Two equal levers sit on the main shaft of a circuit breaker. One pushes down an oil damper and drives an auxiliary switch; the other pulls the link of a position flag.

- Shaft: ISO 14 spline, 6 x 26 x 30. It is pushed through the levers late in assembly, and they must then be locked against sliding along it.
- Motion: from 15 degrees above horizontal to 15 below, 10,000 times.
- Damper: upright, its axis 39 mm from the shaft's, with a flat cap 14 mm across. It is struck at each opening and resists with up to 2.6 kN over 20 mm.
- Switch and link: each takes a 4.75 mm pin, 40 mm from the shaft's axis. The switch's eye is 2 mm thick, its middle 5.2 mm to the side of the damper's axis.
- Indoors, -15 to +40 °C.
- 2,400 a year.

One flat lever does both jobs. It is laser-cut from 8 mm C45 and its spline is broached. Centred over the damper, 8 mm just clears the switch's eye, which starts 4.2 mm to the side.

The arm swings equally above and below the horizontal, so its end stays within about 1 mm of the damper's axis. The end is a round of 11 mm radius about the pin hole. The arm is necked behind it, so that only the round touches the cap. As it strikes the damper each time, the tip is hardened, which C45 allows.

Bending is worst where the arm leaves the 42 mm hub, 18 mm from the axis: 2,600 N x 22 mm = 57 N m on 8 x 22.5 mm, about 85 MPa. The corners there are rounded to 4 mm.

An M4 set screw, opposite the arm, bears on the crest of a spline and holds the lever in place along the shaft.

CAD program (build123d, mm):

```python
"""Side lever. One works the position flag, the other the damper and the auxiliary switch. Its neck leaves only the round tip on the damper's cap."""

import math
from build123d import *

def polar(radius, angle):
    return Vector(radius * math.cos(math.radians(angle)), radius * math.sin(math.radians(angle)))


def heading(way):
    return math.degrees(math.atan2(way.Y, way.X))


ZERO = Vector(0, 0)
SPLINE_D = 30
SPLINE_ROOT = 26
SPLINE_W = 6
LEVER_ARM = 40
LEVER_T = 8
LEVER_TIP = 11
SMALL_PIN_D = 5


def arm(a, radius_a, b, radius_b):
    """Two circles and the tangents between them."""
    way, flare = heading(b - a), math.degrees(math.acos((radius_a - radius_b) / (b - a).length))
    with BuildSketch() as sketch:
        with BuildLine():
            ThreePointArc(a + polar(radius_a, way + flare), a - polar(radius_a, way), a + polar(radius_a, way - flare))
            ThreePointArc(b + polar(radius_b, way - flare), b + polar(radius_b, way), b + polar(radius_b, way + flare))
            for side in (flare, -flare):
                Line(a + polar(radius_a, way + side), b + polar(radius_b, way + side))
        make_face()
    return sketch.sketch


def splined(less=0.0, turn=0):
    with BuildSketch() as sketch:
        for k in range(3):
            Rectangle(2 * SPLINE_D, SPLINE_W - less, rotation=turn + 60 * k)
        Circle((SPLINE_D - less / 2) / 2, mode=Mode.INTERSECT)
        Circle((SPLINE_ROOT - less) / 2)
    return sketch.sketch


def rounds(diameter, places):
    with BuildSketch() as sketch:
        with Locations(*places):
            Circle(diameter / 2)
    return sketch.sketch


def side_plane(x):
    return Plane.YZ.offset(x)


CUT = Mode.SUBTRACT

with BuildPart() as lever:
    with BuildSketch() as shape:
        Circle(21)
        add(arm(ZERO, 15, Vector(LEVER_ARM, 0), 6))
        add(rounds(2 * LEVER_TIP, [(LEVER_ARM, 0)]))
        fillet(shape.vertices().filter_by(lambda corner: abs(corner.Y) > 1), 4)
        add(splined(), mode=CUT)
        add(rounds(SMALL_PIN_D, [(LEVER_ARM, 0)]), mode=CUT)
    extrude(amount=LEVER_T)
    extrude(side_plane(-22) * rounds(4, [(0, LEVER_T / 2)]), 8, mode=CUT)

result = lever.part
```
